Each arm of a classroom quadcopter is held between two flat plates by a pair of clamp halves; design the half. We need 2,400 a year.

Datum: centre of the foot on the plate, x outward along the arm, z away from the plate, mm.
- Arm: carbon tube 20 wide, 30 high, corner radius 8, wall 1. Its axis passes about 22 above the datum and rises 5° outward. A 3.2 hole crosses it top and bottom, square to the axis, above the datum.
- Plates: held apart by 44 long, 4.5 diameter aluminium sleeves round M3 bolts at (±11, ±14.5).
- Each plate has a 3.3 wide slot along x at y = 6, open outward; its round inner end is centred at x = 1.3 in the lower plate and x = -1.3 in the upper.
- Load: 25 N upward, 326 out from the datum, when the aircraft is lifted by one corner.
- The tube must stay gripped after the joint settles, and must not turn or slide.

The joint has to hold 25 N x 326 mm = 8.2 N m without relying on plastic under bolt load. The sleeves take the preload. Each half seats the tube's axis 22.15 mm above its plate, so a pair closed on the tube stands 0.3 mm above the 44 mm sleeves, and the last turn of the bolts squeezes the tube by that much. The carbon wall acts as the spring: an estimated 1.3 kN of grip, and 400 N if the nylon settles by 0.1 mm.

At 2,400 a year it is moulded in PA6-GF30. One shape serves above and below, turned end for end. An 8 mm gap between the halves keeps them from meeting before the tube is gripped.

A peg on the seat enters the tube's hole, and a 3 mm key on the foot fits the plate's slot. The key is off centre, so the clamp seats one way only. Two blind pockets thin the foot but stop about 2 mm short of the seat, leaving the seat unbroken.

The part in build123d (millimetres):

```python
"""Arm clamp."""

import math
from build123d import *

def sin(angle):
    return math.sin(math.radians(angle))


def cos(angle):
    return math.cos(math.radians(angle))


def tan(angle):
    return math.tan(math.radians(angle))


UP = (Align.CENTER, Align.CENTER, Align.MIN)
DOWN = (Align.CENTER, Align.CENTER, Align.MAX)
SIDES = (-1, 1)
DRAFT, PIN_DRAFT = 1, 0.6
DIHEDRAL = 5
CLAMP_LIMITER_L, CLAMP_SQUEEZE, CLAMP_PLAY, LIMITER_HOLE = 44, 0.3, 0.25, 4.6
CLAMP_H = (CLAMP_LIMITER_L + CLAMP_SQUEEZE) / 2
CLAMP_L = 30
CLAMP_W = 24.4
CLAMP_GAP = 8
CLAMP_LUG_D = 8
CLAMP_LUG_H = 8
CLAMP_SCREW_X, CLAMP_SCREW_Y = (CLAMP_L - CLAMP_LUG_D) / 2, 14.5
CLAMP_SCREWS = [(x * CLAMP_SCREW_X, y * CLAMP_SCREW_Y) for x in SIDES for y in SIDES]
CLAMP_WALL, CLAMP_POCKET_W, CLAMP_POCKET_H = 2, 20, 7.4  # blind pockets under the tube's seat, 1.5 wide where they end
KEY_D = 3
KEY_H = 1.5
KEY_Y = 6
TUBE_W = 20
TUBE_H = 30
TUBE_R = 8
TUBE_WALL = 1
PEG_D = 3
PEG_H = 1.6


def cradle(x0, x1, grow=0, rise=30):
    """The lower half of the arm tube's shape, with flanks that open upward by the draft."""
    r, y, z = TUBE_R + grow, TUBE_W / 2 - TUBE_R, TUBE_R - TUBE_H / 2
    flank = lambda h: y + r / cos(DRAFT) + (h - z) * tan(DRAFT)
    with BuildPart() as p:
        with BuildSketch(Plane.YZ.offset(x0)) as s:
            Polygon((-flank(z - r), z - r), (flank(z - r), z - r), (flank(rise), rise), (-flank(rise), rise), align=None)
            fillet(s.vertices().group_by(Axis.Y)[0], r)
        extrude(amount=x1 - x0)
    return p.part


def cored_hole(diameter, depth):
    """A hole as a mould's pin leaves it: widest at z = 0."""
    with BuildPart() as p:
        Cone(diameter / 2 + depth * tan(PIN_DRAFT), diameter / 2, depth, align=UP)
    return p.part


CLAMP_PEG_X = (TUBE_H - TUBE_WALL) / 2 * sin(DIHEDRAL)


def peg(x, z):
    """The stud that pins a tube, standing on the seat at z."""
    with BuildPart() as p:
        with Locations((x, 0, z - 1)):
            Cone(PEG_D / 2, PEG_D / 2 - 0.1, PEG_H + 1, align=UP)
    return p.part


TUBE_IN_CLAMP = Pos(0, 0, CLAMP_H) * Rot(0, -DIHEDRAL, 0)


def clamp_body():
    """A clamp half before it is cored out: a saddle on a foot with four lugs. The upper half is the same piece, turned over end for end."""
    with BuildPart() as p:
        with BuildSketch() as foot:
            Rectangle(CLAMP_L - CLAMP_LUG_D, CLAMP_W)
            with GridLocations(2 * CLAMP_SCREW_X, 0, 2, 1):
                SlotCenterToCenter(2 * CLAMP_SCREW_Y, CLAMP_LUG_D, rotation=90)
            fillet([v for v in foot.vertices() if abs(v.X) < CLAMP_SCREW_X and abs(v.Y) < CLAMP_W / 2 + 0.1], 1)
        extrude(amount=CLAMP_LUG_H, taper=DRAFT)
        with BuildSketch():
            RectangleRounded(CLAMP_L, CLAMP_W, 1)
        extrude(amount=CLAMP_H - CLAMP_GAP / 2, taper=DRAFT)
        add(TUBE_IN_CLAMP * Pos(0, 0, CLAMP_PLAY) * cradle(-CLAMP_L, CLAMP_L, CLAMP_PLAY), mode=Mode.SUBTRACT)
        add(peg(CLAMP_PEG_X, CLAMP_H - TUBE_H / 2))
    return p.part


def clamp_pockets():
    """The two pockets in the foot. They stop a wall short of the tube's seat, which is formed by one half of the mould alone."""
    with BuildPart() as p:
        with BuildSketch() as plan:
            Rectangle(CLAMP_L - 2 * CLAMP_WALL, CLAMP_POCKET_W)
            with Locations((CLAMP_PEG_X, 0)):
                Rectangle(CLAMP_WALL, CLAMP_W, mode=Mode.SUBTRACT)
                with Locations((0, KEY_Y)):
                    Circle(KEY_D / 2 + 0.5, mode=Mode.SUBTRACT)
            fillet([v for v in plan.vertices() if abs(v.Y) > CLAMP_POCKET_W / 2 - 0.1], 1)
        extrude(amount=CLAMP_H / 2, taper=DRAFT)
        add(TUBE_IN_CLAMP * cradle(-CLAMP_L, CLAMP_L, CLAMP_WALL), mode=Mode.SUBTRACT)
        split(bisect_by=Plane(TUBE_IN_CLAMP).offset(CLAMP_POCKET_H - CLAMP_H), keep=Keep.BOTTOM)
    return p.part


with BuildPart() as p:
    add(clamp_body())
    add(clamp_pockets(), mode=Mode.SUBTRACT)
    with Locations((CLAMP_PEG_X, KEY_Y)):
        Cone(KEY_D / 2 - 0.2, KEY_D / 2, KEY_H, align=DOWN)
    with Locations(*CLAMP_SCREWS):
        add(cored_hole(LIMITER_HOLE, CLAMP_LUG_H), mode=Mode.SUBTRACT)

result = p.part
```
